Needed: the moving half of a cable clamp, 100,000 a year, for rubber sheaths from 12 to 20 mm.

The fixed half presents two flat boss ends, 27 mm apart between centres; take their plane as zero. Between them is a round-bottomed cradle 20 mm wide and 14 mm deep, with a 1 mm tooth across the middle of its bottom. Two 3.5 × 19 pan-head screws pull your part toward the bosses, each with a lasting 85 N.

The whole clamp sits in a 46 mm bore whose axis is 3.5 mm inside the cradle from the zero plane. The screw heads are 6.6 mm wide and 2.9 mm high, and must stay inside that bore at every setting. Fitters have only a screwdriver and should not need spare parts to cover the range.

One bar cannot cover 8 mm of range by screw travel alone, because the heads reach the bore after about 4.7 mm. So the bar is reversible. Its flat side leaves 14 to 18.7 mm, for sheaths of 16 to 20 mm, the largest being squeezed a little. A 3.5 mm hump on the other side leaves 10.5 to 15.2 mm, for 12 to 16 mm.

It is 37 mm long, 10 mm wide and 8 mm deep in the middle, with 4.5 mm ends under the heads. A 2.6 mm slot keeps the middle from being a thick lump. Bending there is 85 N × 13.5 mm = 1,150 N mm; on a 7.4 × 8 mm section that is about 15 MPa, which glass-filled polyamide can hold for years.

Both sides carry two 1 mm teeth, 3 mm either side of centre, so the sheath is kinked over the tooth opposite. The mould opens along the 3.8 mm screw holes.

The part in CadQuery (millimetres):

```python
"""Clamp bar. Reversible: its flat side clamps sheaths of 16 to 20, its humped side 12 to 16; its teeth stand either side of the fixed half's tooth."""

import cadquery as cq

DRAFT = 0.5
CLEAR_R = 1.9
CLAMP_X = 13.5
CABLE_R = 10
BAR_W, BAR_T, BAR_HUMP, BAR_SLOT, TOOTH_H, TOOTH_AT = 10, 4.5, 3.5, 2.6, 1, 3


def tooth(length):
    """A blunt ridge across the cable, along x, that points toward +y."""
    return cq.Workplane("ZX").rect(2 * TOOTH_H, length).extrude(TOOTH_H, taper=35)


depth, hump = BAR_T + BAR_HUMP, CABLE_R - 0.5
bar = cq.Workplane("XZ").slot2D(2 * CLAMP_X + BAR_W, BAR_W).extrude(depth, taper=1)

shoulder = (
    cq.Workplane("XY")
    .polyline([(hump, -BAR_T), (hump - 2, -depth), (2 * CLAMP_X, -depth), (2 * CLAMP_X, -BAR_T)])
    .close()
    .extrude(BAR_W, both=True)
)
bar = bar.cut(shoulder).cut(shoulder.mirror("YZ"))

slot = cq.Workplane("XZ").slot2D(2 * hump - 5, BAR_SLOT).extrude(depth, taper=DRAFT)
bar = bar.cut(slot)

flat_tooth = tooth(2 * hump - 5)
hump_tooth = flat_tooth.mirror("XZ").translate((0, -depth, 0))
for z in (-TOOTH_AT, TOOTH_AT):
    bar = bar.union(flat_tooth.translate((0, 0, z))).union(hump_tooth.translate((0, 0, z)))

result = (
    bar.copyWorkplane(cq.Workplane("XZ"))
    .pushPoints([(-CLAMP_X, 0), (CLAMP_X, 0)])
    .circle(CLEAR_R)
    .cutThruAll()
)
```
